Two of these uprights form the sides of a hand truck and guide its sliding handle; 40,000 are made a year. Heights are from the floor. A 26 mm handle leg slides inside, its lower end between 292 and 732 mm, and its straight part ends at 918 mm when fully down. A 3.5 mm lock wire crosses rail and leg at 760 mm. A 4 mm spring pin at 290 mm stops the leg, and a 16 mm hinge knuckle passes through at 19 mm. Stays from the axle meet the rail's axis at 32 and 297 mm. A hard pull on the handle puts 200 N on each leg at 1,637 mm, backwards. Laid flat as a cart, the rail is pushed up by 484 N at 946 mm against a load at 532 mm. It must not hold rainwater.

Stock S355 tube, 30 x 1.5 mm, does two jobs here: it is the frame's side and the handle's guide. Its 27 mm bore leaves the 26 mm leg 1 mm of play, which allows for paint and a little weld distortion.

Two bending cases size it. The pull gives 200 N x 1,340 mm = 268 N m at the upper stay. The cart gives 484 N x 414 mm = 200 N m under the load. With a section modulus of 912 mm³ the worse one is 294 MPa, against a yield of 355.

The tube runs from 4 to 908 mm, so it ends 10 mm below the handle's bend at the lowest setting. The foot stays open and drains. The holes, 16, 4 and 4.5 mm, all run sideways, where fore-and-aft bending is least felt. The upper mouth is countersunk by 0.5 mm, which removes the saw burr and leads the leg in. Sawing, jig drilling and this countersink are all it needs before welding.

The part in CadQuery (millimetres):

```python
"""Rail. Its foot is at z = 0 here, 4 mm above the floor; the heights named below are from the floor."""

import cadquery as cq

STOP_D = 4
HEIGHT = 1210
HANDLE_L = 918
LEG_CHAMFER = 0.5
PIN_Z, PIN_HOLE = 760, 4.5  # 1 mm wider than the lock wire
LEG_END = HEIGHT - HANDLE_L
TUBE_D, RAIL_TOP = 30, 908
TUBE_WALL, RAIL_FOOT = 1.5, 4  # the handle has 1 mm of play, and the open foot drains
STOP_Z = LEG_END - STOP_D / 2  # a spring pin across each rail stops the handle at its lowest setting
TOE_T = 4
HINGE_R = TUBE_D / 2  # the hinge's axis is this far above the toe plate, which is TOE_T thick and lies on the floor
HINGE_Z = TOE_T + HINGE_R
FRAME_KNUCKLE_D = 16


def tube(d, wall, length):
    return cq.Workplane("XY").circle(d / 2).circle(d / 2 - wall).extrude(length)


def cross_drilled(part, d, heights):
    drills = (
        cq.Workplane("XZ")
        .pushPoints([(0, z) for z in heights])
        .circle(d / 2)
        .extrude(TUBE_D, both=True)
    )
    return part.cut(drills)


def sleeve(length, mouth):
    """Takes a handle leg; the mouth (0 below, -1 above) is countersunk, which takes off the burr and leads the leg in."""
    return (
        tube(TUBE_D, TUBE_WALL, length)
        .faces(f">Z[{mouth}]")
        .edges(cq.selectors.RadiusNthSelector(0))
        .chamfer(LEG_CHAMFER)
    )


rail = sleeve(RAIL_TOP - RAIL_FOOT, -1)
for d, z in ((FRAME_KNUCKLE_D, HINGE_Z), (STOP_D, STOP_Z), (PIN_HOLE, PIN_Z)):
    rail = cross_drilled(rail, d, [z - RAIL_FOOT])

result = rail
```
